Background: in the head of a bag sealer a train of equal spur gears lies on top of a plate. One of them only passes motion on, and this is its shaft.

Requirements, with heights from the plate's top face:
- It runs in two 6201 bearings (12 x 32 x 10, inner ring 18.4 across) at 0 to -10 and -19 to -29, pressed in one housing that ends at -29.
- The gear has a 12 mm bore from 0 to 24, teeth from 4 to 14, and an M4 set screw at 19. Its boss rests on the upper inner ring.
- The two meshes together can push sideways with 240 N.
- Nothing else is fitted to the shaft, and it must not lift or drop.
- 80 rpm, whole shifts, 1,500 a year.

With nothing fitted below the bearings, the shaft needs its own stop there. A 16 mm head, 3 mm thick, bears on the lower inner ring and stays inside its 18.4 mm edge, so it can't touch the outer ring. The gear's boss closes the stack from above. That holds the shaft both ways without a circlip.

The rest is 12 mm diameter up to 24 mm, level with the gear's hub; the whole shaft is 56 mm long. It is turned from C45 bar and blackened.

The load acts at the middle of the teeth, 9 mm up, and the upper bearing's middle is 5 mm down. So the bending moment is 240 x 14 = 3.4 N m, and on 12 mm that is 20 MPa.

The gear passes torque from tooth to tooth, so its screw only has to keep it in place. The flat is 5 mm from the axis and runs out at the top end.

The part in CadQuery (millimetres):

```python
"""Intermediate shaft."""

import cadquery as cq

SHAFT = 12
FLAT = 5
FLAT_W = 10
GEAR_H = 24
GEAR_SCREW = 19
SEAT_L = 29

outline = [
    (0, -SEAT_L - 3),
    (7.5, -SEAT_L - 3),
    (8, -SEAT_L - 2.5),
    (8, -SEAT_L),
    (SHAFT / 2, -SEAT_L),
    (SHAFT / 2, GEAR_H - 0.5),
    (SHAFT / 2 - 0.5, GEAR_H),
    (0, GEAR_H),
]

flat = cq.Workplane("XY", origin=(FLAT, 0, GEAR_SCREW)).box(
    SHAFT, SHAFT, FLAT_W, centered=(False, True, True)
)

shaft = (
    cq.Workplane("XZ")
    .polyline(outline)
    .close()
    .revolve(360, (0, 0), (0, 1))
    .cut(flat)
)

result = shaft
```
